A spraying drone hangs a spinning-disc spray head below each rear motor. This part joins the upper flange to the head's housing.

- Both neighbours are nylon mouldings with round sockets facing each other, their mouths 70 mm apart.
- Each socket is 22.2 mm across at its floor, opens slightly toward the mouth and is 17 mm deep. It ends at a lip with a 17 mm bore.
- A 10 mm hose and a 4.5 mm lead run down through the middle.
- The head weighs 0.4 kg, centred about 130 mm below the upper socket's mouth. A heavy landing gives it 2 g in any direction.
- Spray liquid wets it all day.
- 6,000 a year.

Hose and lead must pass inside, so this is a tube, and nothing in the brief asks it to be more than a straight one. I saw it from 22 × 1.5 mm 6061-T6.

Its length is 70 + 2 × 17 = 104 mm, so both ends land on the socket lips and set the head's height without a jig. The 22 mm outside leaves 0.1 mm all round for adhesive. The 19 mm bore is wider than the 17 mm lips, so the hose never meets a sawn edge.

Strength is no issue. At 2 g the head pulls with 8 N at 130 mm, about 1 N m, which gives 2 MPa in the tube. Each joint has π × 22 × 17 = 1,175 mm² of bond.

Tumbling takes off the saw burrs. Anodising protects the metal from the spray.

CAD program (build123d, mm):

```python
"""Nozzle stalk."""

from build123d import *

GUARD_FLOOR = -38
FLANGE_H = 20
STALK_D = 22
STALK_WALL = 1.5
STALK_END = 17
POD_TOP = -128
STALK_TOP, STALK_FOOT = GUARD_FLOOR - FLANGE_H + STALK_END, POD_TOP - STALK_END
outside = STALK_D
bore = STALK_D - 2 * STALK_WALL
height = STALK_TOP - STALK_FOOT
edge = 0.0

with BuildPart() as piece:
    with BuildSketch():
        Circle(outside / 2)
        Circle(bore / 2, mode=Mode.SUBTRACT)
    extrude(amount=height)
    if edge:
        chamfer(piece.edges().filter_by(GeomType.CIRCLE), edge)

result = piece.part
```
